In a robot joint with a hollow centre, this part carries the motor's rotor and drives the gear. A cable tube of 22 mm runs through it and turns separately. Distances from the gear end: the gear's wave generator, bore 28, at 0 to 11 mm; a lip seal for 30 mm at 20.5 to 24.5; a ball bearing 30 × 42 × 7 at 26 to 33; the rotor, bore 33, bonded, at 40 to 60; a second such bearing at 67 to 74; a brake hub, bore 28 with two flats 26.4 apart, which must slide, at 76 to 91.8; and a code ring, bore 28 with a set screw, to 95.5. The motor gives 2 N m, rather more at peaks, at 3,000 rpm. The gear side is greased. Two joints a robot use it: 120 a year.

The cable tube sets the inside: a 23.5 mm bore leaves 0.75 mm all round. With 28 mm seats at the ends, the wall there is only about 2.2 mm, and 1.4 mm at the flats.

The seal rubs at π × 0.030 × 50 = 4.7 m/s, so the surface needs hardening, and bearings and wave generator need ground press fits. That calls for steel, 42CrMo4. It is turned and drilled through, its flats are milled, and it is hardened under the seal and ground.

The diameters fall from the middle to both ends, so every part slides on from its own side. A 37 mm collar, 2 mm wide, stops the rotor. The 32.95 mm rotor seat leaves 0.05 mm for adhesive, and its ends are the bearings' shoulders. The bearing seats are 30.01 mm and the gear's seat 28.04 mm. From 11 to 25.5 mm, under the seal, the shaft is ground to 29.96 mm. At 30.01 mm there, the gear-side bearing would be pressed along the seal's track and could score it. Its bore may be as small as 29.99 mm, so it passes with at least 0.03 mm to spare, and 29.96 mm still suits the seal. The tail is 27.95 mm with flats 26.35 mm apart, so the brake hub slides, and the code ring's set screw bears on a flat.

The part in build123d (millimetres):

```python
"""Motor shaft 25. The gear end is up, at z = 36.5; the brief's distances run down from there."""

from functools import cache
from build123d import *

class Sizes:
    """A named set of sizes."""

    def __init__(self, **sizes):
        self.sizes = sizes

    def __getattr__(self, name):
        return self.sizes[name]


LEAD_IN = 0.5
PILOT_PLAY = 0.02
BOND = 0.05
PRESS = 0.02
RING_GAP = 1
SPIGOT_H = 2.5
WIDE_BOARD = dict(board_d=76, board_hole=14, board_flat=28, mouth_r=24, outlet_r=19, plug_l=8, plug_h=2.5, harness_pins=(-7.5, -2.5, 7), outlet_side=1,
                  phase_pins=(-3.5, 0, 3.5), brake_pin=-12.5, encoder_pin=13.3)
SMALL_BOARD = dict(board_d=56, board_hole=12, board_flat=18.5, mouth_r=18, outlet_r=14, plug_l=3.5, plug_h=1.5, harness_pins=(-5, -3, 5.5), outlet_side=-1,
                   phase_pins=(-3, -1, 1), brake_pin=-11, encoder_pin=12.2)
HALF_BRIDGES, FET_PITCH = [(9.5, -18.5, 0), (19, 0, 90), (9.5, 18.5, 0)], 7.4      # under the wide board: x, y and turn of each low transistor
LARGE = Sizes(tag=25, joints=(1, 2), od=110, circle=102, screw=4, screw_l=35, keeper_l=20, count=12, spline_count=16, body_d=92, seat_t=11,
              flange_t=6, adapter_t=4, outer_h=13, race_d=88, flex_d=62, spline_d=85, spline_h=10, spline_circle=77, spline_screw_l=14,
              out_d=94, neck_d=88, rim_t=4.5, out_seal_d=67, out_t=10, floor_t=11, ring_w=32, dowel=6, dowel_l=12, dowel_r=26,
              link_circle=76, link_screw=5, link_screw_l=14, link_t=11, pilot_d=50,
              stator_d=85, air_d=57, stack=20, winding=6, bearing=(30, 42, 7), race=33.8, lip_d=36, seal_d=37, hub_d=49, rotor_bore=33, end_d=28, shaft_bore=23.5,
              tube_d=22, tube_bore=18, tube_bearing=(20, 27, 4), brake_d=80, brake_l=16, brake_circle=70, small=3, brake_screw_l=16, brake_grip=9.5,
              track_d=50, inner_track_d=34, carrier_d=86, carrier_flat=29, boss_circle=64, lead_r=34, lead_d=5, wire_d=2.6, phase_d=2, bend=8, **WIDE_BOARD,
              watts=630, motor_nm=2, brake_nm=2, rated=140, peak=200, grams=(150, 400, 560, 170, 680, 190, 400))
MEDIUM = Sizes(tag=20, joints=(3, 4), od=90, circle=84, screw=3, screw_l=30, keeper_l=16, count=12, spline_count=16, body_d=76, seat_t=10,
               flange_t=5, adapter_t=3.5, outer_h=10.5, race_d=73, flex_d=50, spline_d=70, spline_h=8, spline_circle=62, spline_screw_l=12,
               out_d=78, neck_d=73, rim_t=3.5, out_seal_d=54, out_t=9, floor_t=9, ring_w=30, dowel=6, dowel_l=12, dowel_r=20,
               link_circle=60, link_screw=4, link_screw_l=12, link_t=9, pilot_d=40,
               stator_d=70, air_d=47, stack=12, winding=6, bearing=(25, 37, 7), race=28.8, lip_d=31, seal_d=32, hub_d=43, rotor_bore=28, end_d=23, shaft_bore=18,
               tube_d=16, tube_bore=13, tube_bearing=(15, 21, 4), brake_d=69, brake_l=15, brake_circle=60, small=3, brake_screw_l=16, brake_grip=9.5,
               track_d=46, inner_track_d=30, carrier_d=75, carrier_flat=26, boss_circle=64, lead_r=30, lead_d=5, wire_d=2.2, phase_d=1.7, bend=7, **WIDE_BOARD,
               watts=270, motor_nm=0.85, brake_nm=1, rated=62, peak=100, grams=(95, 205, 310, 95, 290, 85, 260))
SMALL = Sizes(tag=14, joints=(5, 6), od=70, circle=64, screw=3, screw_l=25, keeper_l=16, count=8, spline_count=8, body_d=56, seat_t=9,
              flange_t=4, adapter_t=3, outer_h=8, race_d=54, flex_d=35, spline_d=50, spline_h=6, spline_circle=44, spline_screw_l=12,
              out_d=56, out_seal_d=38, out_t=9, floor_t=7, ring_w=26, dowel=3, dowel_l=8, dowel_r=14,
              link_circle=42, link_screw=4, link_screw_l=10, link_t=8.5, pilot_d=30,
              stator_d=50, air_d=33, stack=8, winding=4.5, bearing=(20, 27, 4), race=22.4, lip_d=24.5, seal_d=26, hub_d=32.5, rotor_bore=22, end_d=18, shaft_bore=14,
              tube_d=13, tube_bore=10, tube_bearing=(12, 18, 4), brake_d=50, brake_l=10, brake_circle=42, small=2.5, brake_screw_l=12, brake_grip=7.5,
              track_d=34, inner_track_d=25, carrier_d=56, carrier_flat=19.5, boss_circle=47, lead_r=22.5, lead_d=4, wire_d=1.7, phase_d=1.3, bend=5.5, **SMALL_BOARD,
              watts=90, motor_nm=0.27, brake_nm=0.35, rated=14, peak=36, grams=(55, 105, 130, 35, 105, 28, 110))
LIP_T = 1.5
FLEX_T = 4
TAIL_L = 4
FLAT_DEPTH = 0.8
TRACK_H = 7
READ_GAP = 0.6
BOARD_T = 1.6
CARRIER_GRIP = 9.5
BOSS_H = 6                                                 # the boards' undersides carry a fuse of 2.7 and capacitors of up to 4.3
HUB_H = 6
HUB_WALL = 4.5
HUB_LIP = 1
SET_SCREW_L = 4
GUARD_T = 1.2
TUBE_SCREW_Z = 2.2
TUBE_KEY_ANGLE = 315
TUBE_KEY_IN = 0.9
SEAT_DOWEL_ANGLE = 90
OVAL_WALL = 1.5
GRIP_LIP_T = 1
GRIP_GAP = 0.5
END_FLOAT = 0.3
BRAKE_START, BOSS_START, CARRIER_START = 30, 60, 75
for s in (LARGE, MEDIUM, SMALL):
    s.adapter_top = s.flange_t + s.adapter_t
    s.flex_top = s.adapter_top + FLEX_T
    s.outer_top = s.flex_top + s.outer_h
    s.spline_top = s.outer_top + 0.5 + s.spline_h
    s.out_top = s.spline_top + s.out_t
    s.top = s.out_top + s.floor_t                          # the face that carries the next link
    s.face = s.top - s.ring_w - RING_GAP                   # the end face of the link that holds the cartridge
    s.front_bearing = s.flange_t - SPIGOT_H
    s.bearing_seat = s.bearing[1] + PILOT_PLAY             # bonded, so that the thin rings keep their running play
    s.seal_z = s.front_bearing + s.bearing[2] + LIP_T
    s.wave_z = s.spline_top - s.spline_h - 2
    s.core_top = s.front_bearing - 1 - s.winding
    s.core_bottom = s.core_top - s.stack
    s.floor = s.core_bottom - s.winding - 1
    s.rear = s.floor - s.bearing[2] - LIP_T
    s.brake_rear = s.rear - s.brake_l
    s.head_z = s.brake_rear - TRACK_H - READ_GAP           # the read head's face, and that of the cable tube's bearing
    s.tube_end = s.head_z - s.tube_bearing[2]
    s.carrier_back = s.tube_end - GRIP_GAP - GRIP_LIP_T - OVAL_WALL
    s.board_z = s.carrier_back - BOSS_H
    s.plug_z = s.board_z - BOARD_T - s.plug_h
    s.lip_top = s.out_top + HUB_H - GUARD_T
    s.tube_top = s.lip_top - HUB_LIP
    s.bundle = (-s.wire_d, 0, s.wire_d)
    s.spline_grip = s.out_t - s.screw - 0.5
    s.link_grip = s.floor_t - s.link_screw - 0.3
    s.half = 180 / s.count
    s.gear_pilot, s.carrier_pilot, s.journal, s.flats = s.race_d + 1, s.brake_d + 1, s.tube_bearing[0], s.end_d - 2 * FLAT_DEPTH
    s.flex_seal_d, s.felt_d, s.grip_bore = s.gear_pilot + 2, s.end_d + 5, s.tube_bearing[1] - 2
    s.out_hub_d = s.journal + 2 * HUB_WALL
FLIP = Rot(180, 0, 0)


def circle_of(d, count, start=0, z=0):
    """Places on a bolt circle."""
    return [Rot(0, 0, start + 360 * k / count) * Pos(d / 2, 0, z) for k in range(count)]


def round_of(r, count, z):
    """Places round a rim, facing outward."""
    return [Rot(0, 0, 360 * k / count) * Pos(r, 0, z) * Rot(0, 90, 0) for k in range(count)]


def profile(*corners):
    """Half the section of a turned piece, from corners (diameter, z) or (diameter, z, chamfer)."""
    points = []
    for k, corner in enumerate(corners):
        here, before, after = (Vector(c[0] / 2, c[1]) for c in (corner, corners[k - 1], corners[(k + 1) % len(corners)]))
        points += [here + (other - here).normalized() * corner[2] for other in (before, after)] if len(corner) > 2 else [here]
    return Face(Wire.make_polygon([(p.X, 0, p.Y) for p in points]))


for s in (LARGE, MEDIUM, SMALL):
    s.seat_screws = circle_of(s.circle, s.count, s.half, s.outer_top)
    s.keepers = circle_of(s.circle, 2, 0, s.keeper_l + 0.5)
    s.spline_screws = circle_of(s.spline_circle, s.spline_count, 180 / s.spline_count, s.spline_top + s.spline_grip)
    s.link_screws = [p * FLIP for p in circle_of(s.link_circle, s.count, s.half, s.top - s.link_grip)]
    s.brake_screws = [p * FLIP for p in circle_of(s.brake_circle, 3, BRAKE_START, s.rear - s.brake_grip)]
    s.carrier_screws = [p * FLIP for p in circle_of(s.brake_circle, 3, CARRIER_START, s.brake_rear - CARRIER_GRIP)]
    s.bosses = [p * FLIP for p in circle_of(s.boss_circle, 3, BOSS_START, s.board_z)]
    s.tube_screws = round_of(s.journal / 2 + SET_SCREW_L, 4, s.out_top + TUBE_SCREW_Z)[1:3]
    s.tube_key = Rot(0, 0, TUBE_KEY_ANGLE) * round_of(s.journal / 2 - TUBE_KEY_IN, 1, s.out_top + TUBE_SCREW_Z)[0]
    s.seat_dowel, s.flange_dowel = circle_of(s.circle, 1, SEAT_DOWEL_ANGLE)[0], Pos(s.dowel_r, 0, s.out_top)
    s.gap_pads = [Pos(0, 0, s.board_z) * FLIP * Pos(x, y) * Rot(0, 0, turn) * Pos(-FET_PITCH / 2, 0) for x, y, turn in HALF_BRIDGES if s is not SMALL]
    s.ring_set_screw = round_of((s.flats - BOND) / 2 + SET_SCREW_L, 4, s.brake_rear - (TAIL_L + END_FLOAT) / 2)[1]
    s.bearing_z = (s.floor - s.bearing[2], s.front_bearing)


@cache
def make_motor_shaft(s, stock=0):
    """stock: what is left on the diameters that are ground."""
    journal, end, slip, collar = s.bearing[0] + PRESS / 2 + stock, s.end_d + 2 * PRESS + stock, s.end_d - BOND, s.rotor_bore + 4
    tail, nose, seat_end = s.brake_rear - TAIL_L, s.spline_top - 1, s.seal_z - 1
    seal_track = s.bearing[0] - 2 * PRESS + stock          # the front bearing passes it freely on the way to its seat
    with BuildPart() as shaft:
        revolve(profile((s.shaft_bore, tail), (slip, tail, LEAD_IN), (slip, s.rear - 0.5), (journal, s.rear - 0.5, 0.3), (journal, s.floor),
                        (s.rotor_bore - BOND, s.floor), (s.rotor_bore - BOND, s.core_top), (collar, s.core_top), (collar, s.core_top + 2),
                        (s.rotor_bore - BOND, s.core_top + 2), (s.rotor_bore - BOND, s.front_bearing), (journal, s.front_bearing),
                        (journal, seat_end), (seal_track, seat_end), (seal_track, s.wave_z, 0.3), (end, s.wave_z), (end, nose, LEAD_IN), (s.shaft_bore, nose)), Axis.Z)
        with BuildSketch(Plane.XY.offset(tail)):           # two flats drive the brake's hub
            Rectangle(collar, collar)
            Rectangle(collar, s.flats - BOND, mode=Mode.SUBTRACT)
        extrude(amount=s.rear - 0.5 - tail, mode=Mode.SUBTRACT)
    return shaft.part


L = LARGE

result = make_motor_shaft(L)
```
